Fourteen magnets in a small outrunner motor need a return path for their flux. Heights count from the motor base's underside, in mm.

The magnets form a circle of 24.16 outside diameter and stand from 6.6 to 14.4, each 18° wide, with about 1.05 T in them. Around them is an aluminium bell, bored 26.6 from its lip at 5.2 up to a step at 13.6. Everything is bonded with glue lines of 0.02 a side.

The rotor runs at up to 44,000 rpm outdoors and is balanced with compound after bonding, which needs a place to sit. 6,000 rings a year.

Half of each magnet's flux turns into the ring on either side. A magnet is about 3.7 mm wide, so a 1.18 mm wall carries 1.05 x 1.85 / 1.18 = 1.6 T. Mild steel takes that without saturating; aluminium would carry none of it.

The bore is 24.2 mm and the outside 26.56 mm, which leaves the glue lines. The ring is 8 mm long and rests against the bell's step. It therefore reaches 1 mm below the magnets, and the balancing compound goes on that strip. A 0.3 mm chamfer on the upper outer edge clears the corner of the step.

Tube of 28 x 2.5 mm wastes less than bar. It is turned and bored in one chucking, so that both diameters run true to each other, then parted off and zinc plated.

CAD program (CadQuery, mm):

```python
"""Flux ring. z = 0 is its lower end, 5.6 mm above the motor base's underside."""

import cadquery as cq

LEAD_IN = 0.3
STATOR_D = 22
AIR_GAP = 0.2
MAGNET_T = 0.9
BOND = 0.04  # glue line, on diameter
RING_BORE = STATOR_D + 2 * (AIR_GAP + MAGNET_T)
RING_D = 26.6
RING_H = 8

r = (RING_D - BOND) / 2
ring = (
    cq.Workplane("XZ")
    .polyline([(RING_BORE / 2, 0), (r, 0), (r, RING_H - LEAD_IN), (r - LEAD_IN, RING_H), (RING_BORE / 2, RING_H)])
    .close()
    .revolve(360, (0, 0, 0), (0, 1, 0))
)

result = ring
```
